Two small rubbing pads pass the push of a spinning nylon collar to the live spring leaf of a motor's starting switch.

Heights are from the leaf's face toward the collar.

- Each pad sits on a flat ring of the leaf, between 26.5 and 37.5 mm from the shaft axis. Its 2.1 mm hole is 31.5 mm from the axis.
- The collar's flat face is 4 mm high with the switch shut, and reaches 36 mm from the axis.
- A 2 mm tubular rivet holds the pad. Its head is 3.4 mm across and 0.3 mm thick, and it closes on 2 mm in all, 0.5 mm of it leaf. The collar must never touch the rivet.
- The two pads share about 6.5 N. They rub during each start, up to about 2,250 rpm, and again as the motor coasts down.
- The pad must insulate and must not soften from rubbing.
- Quantity: 100,000 a year.

At 2,250 rpm the collar passes the pad at 2π × 37.5 × 0.0315 = 7.4 m/s. A thermoplastic could soften at the rubbing face, so I use phenolic, a thermoset that insulates and does not melt. It is pressed in a shut mould.

The pad is a plain round, 8 mm across at the base and 4 mm high, which fills the distance from leaf to collar. It stays within the leaf's ring and under the collar's face.

A pocket about 4 mm wide sinks the rivet's head. The floor is 1.5 mm thick, which with the 0.5 mm leaf makes up the rivet's 2 mm grip. The head's top then lies 4 − 1.5 − 0.3 = 2.2 mm below the rubbing face, out of the collar's reach.

The remaining flat ring runs from 2 to 3.4 mm radius. Its pressure is 3.25 / (π × (3.4² − 2²)) = 0.14 MPa. The outer edge is rounded by 0.5 mm. The outside narrows toward the face and the pocket widens toward it, so both release from the mould.

CAD program (CadQuery, mm):

```python
"""Button. A flat rubbing pad, with its rivet's head sunk below the face."""

import cadquery as cq

BUTTON_D = 8
BUTTON_H = 4
BUTTON_FLOOR = 1.5
BUTTON_HOLE = 2.1

corners = [
    (BUTTON_HOLE / 2, 0),
    (BUTTON_D / 2, 0),
    (BUTTON_D / 2 - 0.1, BUTTON_H),
    (2, BUTTON_H),
    (1.9, BUTTON_FLOOR),
    (BUTTON_HOLE / 2, BUTTON_FLOOR),
]

body = (
    cq.Workplane("XZ")
    .polyline(corners)
    .close()
    .revolve(360, (0, 0, 0), (0, 1, 0))
    .faces(">Z")
    .edges(cq.selectors.RadiusNthSelector(-1))
    .fillet(0.5)
)

result = body
```
